Three rigid legs of a toy robot meet in a hip block that is split level; you have its upper half. Datum: the point where the leg axes meet; y runs backward, z up.

The legs leave straight back and 30° forward of each side. Each has a square flange, 16 mm wide, 10.5 to 13.2 mm out, a 15 mm stem and a 20 mm ball from 24 mm out. Their wheels must stay aligned. If a child leans on the robot, the rear ball pushes up with 330 N.

The lower half meets yours at z 0, with 2.6 x 8 mm screws from below at x ±21.2, y 12.3 and at x 0, y −19.3. On top rests the pelvis, with its floor from z 17.5 and a slot 25.4 mm wide. Its bosses for 2.6 mm screws face forward at x ±21.5, y 4, z 23.5. Motor leads rise from the hollow legs. 60,000 a year; no slides.

Strength and alignment come from the seats. Each flange sits between 1.3 mm ribs with 0.1 mm of play, so the leg can't turn. The ball bears in a half-round sleeve, which is hollowed to 21.4 mm across except in its last 1.7 mm, so only that lip carries: 330 N on 20 x 1.7 mm is 9.7 MPa, still well below the 40 MPa or so at which moulded ABS yields.

The half is a box 17.4 mm high with 1.7 mm walls. Three bosses with spigots take the screws from below, and a 10 mm hole in the roof passes the leads.

The pelvis's screws lie level, across the mould's direction. I raise two upright lugs, 10 mm wide and 2.6 mm thick, to meet its bosses. A blade of the core comes up through the roof and forms each lug's hole as an arch, so no slide is needed. Ribs under the roof brace the lugs. The lugs start at z 16.9, 0.5 mm below the roof's top: from the top itself, each one's outer front corner would overhang the roof's bevelled edge by 0.4 mm and catch in the mould.

Two rails, 2.5 mm high, guide the pelvis's slot as it slides on.

The model, in build123d:

```python
"""Hip upper."""

import math
from collections import namedtuple
from functools import cache
from build123d import *

def slope(degrees):
    return math.tan(math.radians(degrees))


def polar(radius, degrees, x=0.0, y=0.0):
    return x + radius * math.cos(math.radians(degrees)), y + radius * math.sin(math.radians(degrees))


WALL = 1.7
DRAFT = 1.2
SHUT_OFF = 3.2
RIB = 1.3
ROOT = 0.5  # radius at the roots of ribs and bosses
PLAY = 0.1  # between mouldings that locate each other
SCREW_L = 8
SCREW_PILOT = 2.08
SCREW_CLEAR = 2.9
SCREW_WELL = 5.3
BOSS_D, WELL_BOSS_D, SPIGOT_D, SPIGOT_HIGH, SCREW_SEAT = 5.5, 7.6, 5, 1.2, 3
LEG_ANGLES = {"left": -30, "rear": 90, "right": 210}
HIP_HEIGHT = 159.5
HIP_KEY, HIP_KEY_HALF, HIP_STEM_R, HIP_BORE_R = (10.5, 13.2), 8, 7.5, 3.8  # square flange and stem inside the hip block
HIP_BALL_R = 10
HIP_BLOCK = ((0, -24), (13, -24), (14.9, -24.2), (28.4, -0.8), (31, 7, 3), (23.5, 22, 3), (14, 25), (0, 25))
HIP_UPPER_HIGH = 17.4
HIP_LEDGE = ((25.5, 2.5), (30.5, 0.5), (32.8, 7, 2), (25, 23.6, 2), (16, 26.3), (15, 22))
HIP_SLEEVE = ((12.4, 17), (12.4, 28.4), (11.7, 29.8))
HIP_SCREWS = ((*polar(24.5, 30), 25), (*polar(24.5, 150), 155), (0, -19.3, 270))  # from below
RAIL_X, RAIL_Y = (10.8, 12.5), (4.6, 15)  # guides that the pelvis's floor slides along
HIP_LUG, HIP_LUG_SIZE = (21.5, 183), (10, 2.6, 4.2)  # two upright lugs are screwed to the pelvis's back; their width, thickness and height over the screw
WIRE_WAY_D = 10
PELVIS_SEAM = 4


def inset(outline, w):
    """A polygon moved inward by w (one size, or one for each side), corners mitred."""
    sizes = w if isinstance(w, list) else [w] * len(outline)
    turn = math.copysign(1, sum(a[0] * b[1] - b[0] * a[1] for a, b in zip(outline, [*outline[1:], outline[0]])))
    moved = []
    for k, p in enumerate(outline):
        here = Vector(p[0], p[1])
        a, b = (here - Vector(*outline[k - 1][:2])).normalized(), (Vector(*outline[(k + 1) % len(outline)][:2]) - here).normalized()
        bend = a.cross(b).Z
        shift = (b * sizes[k - 1] - a * sizes[k]) * (turn / bend) if abs(bend) > 0.3 else Vector(-a.Y - b.Y, a.X + b.X) * (turn * (sizes[k - 1] + sizes[k]) / 2 / (1 + a.dot(b)))
        moved.append((p[0] + shift.X, p[1] + shift.Y, *(max(c - turn * sizes[k] * bend / (1 + a.dot(b)), 0.3) for c in p[2:])))
    return moved


def rim(outline, place):
    """A closed wire through an outline's corners, each put in space by place(x, y). A third number rounds its corner by that much along each side."""
    corners, marks = [Vector(place(*p[:2])) for p in outline], []
    for k, (p, c) in enumerate(zip(outline, corners)):
        sides = [q - c for q in (corners[k - 1], corners[(k + 1) % len(corners)])]
        marks.append([c + s.normalized() * min(p[2], *(0.49 * t.length for t in sides)) for s in sides] if len(p) > 2 else [c, c])
    edges = []
    for k, (a, b) in enumerate(marks):
        edges += ([Edge.make_tangent_arc(a, corners[k] - a, b)] if len(outline[k]) > 2 else []) + [Edge.make_line(b, marks[(k + 1) % len(marks)][0])]
    return Wire(edges)


def slab(outline, z0, z1, w=0.0, draft=DRAFT, bevel=0.0):
    """The outline raised from z0 to z1 less w. It narrows upward by draft (a pocket, with draft below 0, widens), and its top edge may be bevelled."""
    top = z1 - w
    levels = [(z0, 0), (top - bevel, 0), (top, bevel)] if bevel else [(z0, 0), (top, 0)]
    return Solid.make_loft([rim(inset(outline, w + more + (z - z0) * slope(draft)), lambda x, y: (x, y, z)) for z, more in levels], ruled=True)


def pocket(outline, floor, w=0.0, top=60.0, draft=DRAFT / 2):
    """What the cavity's steel takes out down to floor; with w, the wall round it too."""
    return slab(inset(outline, -w), floor - w, top, draft=-draft)


def shut_off(core, heading, reach):
    """A core that passes through a side wall, cut off in a leaning face that meets the parting plane at a reach along the heading."""
    return core.split(Plane((*polar(reach, heading), 0), z_dir=(*polar(1, heading), slope(SHUT_OFF))), Keep.BOTTOM)


def both(half):
    """An outline that is symmetric about x = 0, from its right half."""
    return [*half, *((-p[0], *p[1:]) for p in reversed(half) if p[0])]


def oblong(x0, y0, x1, y1, *corner):
    return [(x0, y0, *corner), (x1, y0, *corner), (x1, y1, *corner), (x0, y1, *corner)]


def stroke(path, width):
    """The outline of a line of that width along a path."""
    ends = [[(2 * a[0] - b[0], 2 * a[1] - b[1])] for a, b in (path[:2], path[:-3:-1])]
    longer = ends[0] + list(path) + ends[1] + [(1e4, 1e4)]
    return inset(longer, width / 2)[1:-2] + inset(longer, -width / 2)[1:-2][::-1]


def turned(profile, at=(0, 0, 0), along=(0, 0, 1)):
    """A solid of revolution from (radius, height) points; it is closed along its axis."""
    place = Plane(at, z_dir=along, x_dir=(0, 0, -1) if abs(along[2]) < 0.5 else (*polar(1, 200), 0))
    points = [(0, profile[0][1]), *profile, (0, profile[-1][1])]
    points = [p for p, q in zip(points, [None, *points]) if p != q]
    return Solid.revolve(Face(Wire.make_polygon([place.from_local_coords((r, 0, z)) for r, z in points])), 360, Axis(at, along))


def post(x, y, d, z0, z1, draft=DRAFT / 2):
    """A round post or core pin, d across at z0, that narrows toward z1 (widens, with draft below 0)."""
    return turned([(d / 2, z0), (d / 2 - abs(z1 - z0) * slope(draft), z1)], (x, y, 0))


def upper(solid):
    return solid.split(Plane.XY, Keep.TOP)


def barrel(at, heading, profile, w=0.0):
    """Half of a round body whose axis lies in the parting plane, from (radius, length) points. Its end faces are slightly coned, for draft."""
    (r0, s0), (r1, s1) = profile[0], profile[-1]
    section = inset([(-9, s0 - (r0 + 9) * slope(DRAFT)), *profile, (-9, s1 + (r1 + 9) * slope(DRAFT))], w)[1:-1]
    tips = [(0.6, s + way * (r - 0.6) * slope(DRAFT)) for (r, s), way in ((section[0], -1), (section[-1], 1))]
    return upper(turned([tips[0], *section, tips[1]], (*at, 0), (*polar(1, heading), 0)))


def eased(solid, edges, radius, above=PLAY):
    """A solid with those of the edges rounded that lie above a level, so that its rim on the parting plane stays sharp."""
    return solid.fillet(radius, [edge for edge in edges if (edge @ 0.5).Z > above]) if radius else solid


def rooted(solid, *features, added=False, above=PLAY):
    """A room less ribs and bosses, or a skin with them added, with their roots rounded."""
    joined = Compound((solid.fuse if added else solid.cut)(*features).solids())
    return eased(joined, new_edges(solid, *features, combined=joined), ROOT, above)


def pair(*solids):
    """Features and their mirror images on the other side of x = 0."""
    return [*solids, *(solid.mirror(Plane.YZ) for solid in solids)]


def well(x, y, d, floor, top=60.0):
    """What a core pin of the cavity takes out down to floor; cut from the room, it is a boss."""
    return post(x, y, d, floor, top, -DRAFT / 2)


def rib(x0, y0, x1, y1, floor=-1.0):
    """Cut from the room, a rib that runs from the wall down to floor."""
    return pocket(oblong(x0, y0, x1, y1), floor)


def hole(x, y, d, z0, z1):
    """A short, straight hole or seat."""
    return post(x, y, d, z0, z1, 0)


def height(solid, x, y):
    """How high a solid stands over a point of the parting plane."""
    return max((point.Z for point, _ in solid.find_intersection_points(Axis((x, y, -5), (0, 0, 1)))), default=0)


Moulding = namedtuple("Moulding", "skin room pegs", defaults=((),))


def screwed(skin, room, heads=(), threads=(), rounded=False):
    """A half shell with its screw bosses: deep wells at heads, spigots with pilot holes at threads; a spigot bottoms in its bore.
    A third number is the heading of a wall close by: the boss is tied to it, and the well is drawn out toward it, which takes off its feather edge."""
    wells, bosses, bores, spigots = [], [], [], []
    for x, y, *wall in heads:
        wells.append(turned([(SCREW_CLEAR / 2, 1), (SCREW_CLEAR / 2, SCREW_SEAT), (SCREW_WELL / 2, SCREW_SEAT), (SCREW_WELL / 2 + 60 * slope(DRAFT / 2), SCREW_SEAT + 60)], (x, y, 0)))
        wells += [well(*polar(1.4, heading, x, y), SCREW_WELL - 0.3, max(height(skin, *polar(WELL_BOSS_D / 2, heading, x, y)) - 0.2, SCREW_SEAT + 0.5)) for heading in wall]
        bosses.append(well(x, y, WELL_BOSS_D, -1))
        bores.append(hole(x, y, SPIGOT_D + 2 * PLAY, 0, SPIGOT_HIGH))
    for x, y, *_ in threads:
        pilot = post(x, y, SCREW_PILOT, 0, min(max(height(room, x, y) - 0.3, SCREW_L - 2), 18))
        bosses.append(well(x, y, BOSS_D + 0.1, -1))
        bores.append(pilot)
        spigots.append(turned([(SPIGOT_D / 2, 0), (SPIGOT_D / 2, 0.3 - SPIGOT_HIGH), (SPIGOT_D / 2 - 0.3, -SPIGOT_HIGH)], (x, y, 0)).cut(hole(x, y, SCREW_PILOT, -2, 1)))
    ties = [pocket(stroke([(x, y), polar(7.5, heading, x, y)], BOSS_D - 0.7), -1) for x, y, *wall in (*heads, *threads) for heading in wall]
    room = rooted(room, *bosses[0].fuse(*bosses[1:], *ties).solids()) if rounded else room.cut(*bosses, *ties)
    return Moulding(skin.cut(*wells) if wells else skin, room.fuse(*bores), spigots)


def at_hips(*solids):
    return [Rot(0, 0, angle) * solid for angle in LEG_ANGLES.values() for solid in solids]


def hip_form(high, w):
    with BuildPart() as form:
        add(slab(both(HIP_BLOCK[1:-1]), 0, high, w, bevel=2.5))
        add(at_hips(barrel((0, 0), 0, HIP_SLEEVE, w)))
    return form.part


def hip_seats(room):
    """Walls round each leg's square flange, and seats for its stem and ball."""
    x0, x1, half = HIP_KEY[0] - PLAY, HIP_KEY[1] + PLAY, HIP_KEY_HALF + PLAY
    frame = rib(x0 - RIB, -half - RIB, x1 + RIB, half + RIB).cut(slab(oblong(x0, -half, x1, half), -2, 30, draft=DRAFT / 2))
    seats = (barrel((0, 0), 0, ((HIP_BORE_R, 6), (HIP_BORE_R, x0 + 1))), barrel((0, 0), 0, ((HIP_STEM_R + PLAY, x1 - 1), (HIP_STEM_R + PLAY, x1 + 3))),
             shut_off(barrel((0, 0), 0, ((HIP_BALL_R + PLAY, 23), (HIP_BALL_R + PLAY, 33))), 0, 32))
    return rooted(room, *at_hips(frame)).fuse(*at_hips(*seats))


@cache
def hip_upper():
    x, level, (wide, thick, over) = HIP_LUG[0], HIP_LUG[1] - HIP_HEIGHT, HIP_LUG_SIZE
    face, r = PELVIS_SEAM + (level - HIP_UPPER_HIGH) * slope(DRAFT / 2) / 2, SCREW_CLEAR / 2
    # A blade of the core rises through the roof and forms each lug's hole as an arch
    blade, foot = slab(oblong(x - r, face - thick - 2, x + r, face + 2), HIP_UPPER_HIGH - 3, level + r, -0.1, DRAFT / 2), (level + r) * slope(SHUT_OFF)
    blade = shut_off(shut_off(blade, 90, face + foot), 270, thick - face + foot)
    braces = pair(rib(x - wide / 2 - 2.5, face + 0.7, HIP_BLOCK[4][0] + 2, face + 0.7 + RIB, HIP_UPPER_HIGH - 7))
    corners = slab(oblong(x - 3, face - 5, x + 3, face + 2), level, level + 3, draft=0).cut(turned([(r + 0.02, -5), (r + 0.02, 2)], (x, face, level), (0, 1, 0)))
    with BuildPart() as skin:
        add(hip_form(HIP_UPPER_HIGH, 0))
        add(pair(slab(HIP_LEDGE, 0, 5.5, bevel=1)))
        add(pair(slab(oblong(RAIL_X[0], RAIL_Y[0], RAIL_X[1], RAIL_Y[1]), HIP_UPPER_HIGH, HIP_UPPER_HIGH + 2.5, bevel=0.4)))
        # The lugs start below the roof's top, so that their outer corners don't overhang its bevelled edge
        add(pair(slab(oblong(x - wide / 2, face - thick, x + wide / 2, face), HIP_UPPER_HIGH - 0.5, level + over, draft=DRAFT / 2, bevel=0.5)))
    with BuildPart() as room:
        add(hip_seats(rooted(hip_form(HIP_UPPER_HIGH, WALL), *braces, above=HIP_UPPER_HIGH - 7 + PLAY)))
        add(post(0, 0, WIRE_WAY_D, 10, HIP_UPPER_HIGH + 1))
        add(pair(blade.cut(corners)))
    return screwed(skin.part, room.part, threads=HIP_SCREWS, rounded=True)


moulding = hip_upper()
mirrored = False

with BuildPart() as piece:
    add(moulding.skin)
    add(moulding.room, mode=Mode.SUBTRACT)
    if moulding.pegs:
        add(list(moulding.pegs))
    if mirrored:
        mirror(about=Plane.XY, mode=Mode.REPLACE)

result = piece.part
```
